The cross-member at the driven end of a small wagon joins two upright posts and carries both wheel legs. From its middle and its underside: the posts' inner faces are at ±205 mm; each leg ends in a U-shaped saddle, 20.4 mm wide inside, that fits from below and is held by M6 screws running fore and aft at ±166.5 and ±191.5 mm, 17.5 mm up. Two floor lugs with feet 14 mm long stand on top at ±196 mm. Each wheel, centred at ±271 mm, pushes up with 300 N and can scrub sideways with 150 N at the floor, 217 mm below the underside. Five are needed a year, for dry outdoor use.

The beam has to pass a leg's bending across to the other side and survive clamping by through screws. I use S235 tube, 20 × 35 × 1.5 mm, sawn to 410 mm so that it butts between the posts for welding.

One leg brings 300 N × 92 mm + 150 N × 234.5 mm = 63 N m. The section has about 1,320 mm³ at the screw holes, so it sees 47 MPa against 235.

The 20 mm width fits the saddle with 0.4 mm to spare. With 3 mm corners, it leaves 14 mm flat on top for the lugs' feet.

M6 screws pulled tight would crush a hollow section. Each hole is therefore 10.2 mm in one wall and 6.6 mm in the other. A bush slides in through the large hole and stops against the far wall, so the clamping force goes through the bush. All holes lie at mid-height, where bending stress is lowest. They are drilled in a jig before welding, and the powder coat follows.

CAD program (OpenSCAD, mm):

```openscad
// Drive beam, along X with Z up; the origin is in its middle at mid-height, 17.5 mm above the underside.

$fn = 96;
eps = 0.01;

SIDES = [-1, 1];
DRIVE_BEAM_TUBE = [20, 35, 1.5, 3];  // width, height, wall, radius
POST_W = 15;
FRAME_X = 220;
BEAM_LENGTH = 2 * (FRAME_X - POST_W);
M6_HOLE = 6.6;
BEAM_BUSH_HOLE = 10.2;
SADDLE_X = 179;
SADDLE_BOLTS = 25;
BEAM_BOLTS = [for (s = SIDES, t = SIDES) s * SADDLE_X + t * SADDLE_BOLTS / 2];

module rounded_rectangle(width, height, radius) {
    offset(r = radius)
        square([width - 2 * radius, height - 2 * radius], center = true);
}

// A rectangular tube's section.
module tube_section(size) {
    width = size[0];
    height = size[1];
    wall = size[2];
    radius = size[3];
    difference() {
        rounded_rectangle(width, height, radius);
        rounded_rectangle(width - 2 * wall, height - 2 * wall, radius - wall);
    }
}

difference() {
    rotate([90, 0, 90])
        linear_extrude(BEAM_LENGTH, center = true)
            tube_section(DRIVE_BEAM_TUBE);

    for (x = BEAM_BOLTS) translate([x, 0, 0]) rotate([-90, 0, 0]) {
        // The bolt goes through both walls, the bush through the +Y wall only.
        cylinder(d = M6_HOLE, h = DRIVE_BEAM_TUBE[0] + 2 * eps, center = true);
        cylinder(d = BEAM_BUSH_HOLE, h = DRIVE_BEAM_TUBE[0] / 2 + 2 * eps);
    }
}
```
